- Job: joins the end of one drone arm to the rubber dampers of the two rotor units beside it.
- Datum: craft centre, with the arm on the 45 degree diagonal.
- Arm: a round pad, 48 mm across, 302 mm out. M3 threads lie on the arm line at 284 and 315 mm, and at 259 mm, 15 mm to each side. The arm's beam, 20 mm wide, stands up through the plate's level as far as 277 mm out.
- Dampers with 10 mm necks: at x = 220 ± 44, y = 142 and x = 220 ± 31, y = 156.5; the same with x and y exchanged.
- A servo unit 37 mm wide hangs at x = 220 as far as y = 168.3. At the exchanged place a bearing housing hangs low. Both sway 3 mm each way.
- Moving rings, with their screw heads, reach y = 128.5, and x = 128.5.
- A servo lead's socket, 9 mm wide, and cables are tied up under the plate, just beyond each hanging unit. The hanging servo's own lead comes down to its socket from above the plate.
- Load on each group of four dampers: 4.9 N in any direction, or 9.8 N in the plate's plane.
- Twenty a year.

All interfaces lie at one level, so the piece is a flat quarter ring, drilled and routed from 2.4 mm FR4.

A group of dampers is centred 50 mm from the arm line, so one rotor alone twists the plate about that line with 4.9 N × 50 mm = 0.25 N m. In the plate's own plane, 9.8 N along the arm turns it with 9.8 N × 50 mm = 0.49 N m. Two screws on the arm line and two beside it, 30 mm apart, take both: no screw bears more than about 10 N from either.

The notches are 43 mm wide and end at 171.5 mm: 3 mm beside the servo unit and 3.2 mm behind it, just enough for its sway. Both are alike, so the plate fits either way up.

The inner edges stand at 134 mm, 5.5 mm from the moving rings. A 20.4 mm slot fits round the arm's beam, with relieved corners so that its square end seats. Behind each notch a 6 mm web takes the lead's socket and ties, and a window beyond it lets the ties and the servo's lead through and saves mass.

The model, in CadQuery:

```python
"""Corner plate. Quarter ring on an arm's pad, with a notch at each end, one for a servo and one for a bearing housing; about the body centre."""

import math
import cadquery as cq

MODULE_R = 220  # body centre to gimbal centre
MEDIUM_SHEET = 2.4
ROUTER_R = 0.6  # inside corners; those that take a square edge are relieved
PLAY = 0.2  # printed fits
M3_CLEAR = 3.4
ARM_W = 20
ARM_END = 277
CORNER_SCREWS = [(259, 15), (259, -15)]
LEG_SCREWS = [(284, 0), (315, 0)]
DAMPERS = [(44, 142), (31, 156.5)]
DAMPER_NECK = 10
CORNER_EDGE, CORNER_ARC_AT, CORNER_R = 134, 143, 129.5
CORNER_NOTCH_W, CORNER_NOTCH_END, CORNER_WEB = 43, 171.5, 6  # the servo sways 3 each way on its dampers
CORNER_WINDOW = [(207, CORNER_NOTCH_END + CORNER_WEB), (258, CORNER_NOTCH_END + CORNER_WEB), (251, 196), (240, 212), (230.5, 221), (207, 198.5)]


def polar(radius, angle):
    return radius * math.cos(math.radians(angle)), radius * math.sin(math.radians(angle))


def turned(point, angle):
    x, y = polar(1, angle)
    return point[0] * x - point[1] * y, point[0] * y + point[1] * x


def at_corners(edge, corners):
    return any(math.dist((edge.Center().x, edge.Center().y), c) < 0.01 for c in corners)


slot, notch = ARM_W / 2 + PLAY, CORNER_NOTCH_W / 2
tip = CORNER_ARC_AT + CORNER_R
side = [
    turned((ARM_END + PLAY, -slot), 45), turned((231, -slot), 45), (167.5, 143), (167.5, CORNER_EDGE), (182, CORNER_EDGE),
    (MODULE_R - notch, 151), (MODULE_R - notch, CORNER_NOTCH_END), (MODULE_R + notch, CORNER_NOTCH_END), (MODULE_R + notch, 151),
    (258, CORNER_EDGE), (tip, CORNER_EDGE), (tip, CORNER_ARC_AT),
]
swap = lambda points: [(y, x) for x, y in points]
seats = [(MODULE_R + s * x, y) for x, y in DAMPERS for s in (1, -1)]
arc_x, arc_y = polar(CORNER_R, 45)

plate = (
    cq.Workplane("XY")
    .polyline(swap(side[::-1]) + side)
    .threePointArc((CORNER_ARC_AT + arc_x, CORNER_ARC_AT + arc_y), side[-1][::-1])
    .close()
    .extrude(MEDIUM_SHEET)
)
plate = plate.edges("|Z").filter(lambda e: abs(min(e.Center().x, e.Center().y) - CORNER_EDGE) < 0.01).fillet(6)
plate = plate.edges("|Z").filter(lambda e: at_corners(e, side[6:8] + swap(side[6:8]))).fillet(2)

# Router cuts into the corners of the arm's notch, so that a square edge seats in it.
plate = plate.pushPoints([side[0], side[0][::-1]]).circle(ROUTER_R).cutBlind(MEDIUM_SHEET)

for corners in (CORNER_WINDOW, swap(CORNER_WINDOW)):
    plate = plate.cut(cq.Workplane("XY").polyline(corners).close().extrude(MEDIUM_SHEET).edges("|Z").fillet(2))

plate = (
    plate
    .pushPoints(seats + swap(seats)).circle(DAMPER_NECK / 2).cutBlind(MEDIUM_SHEET)
    .pushPoints([turned(p, 45) for p in LEG_SCREWS + CORNER_SCREWS]).circle(M3_CLEAR / 2).cutBlind(MEDIUM_SHEET)
)

result = plate
```
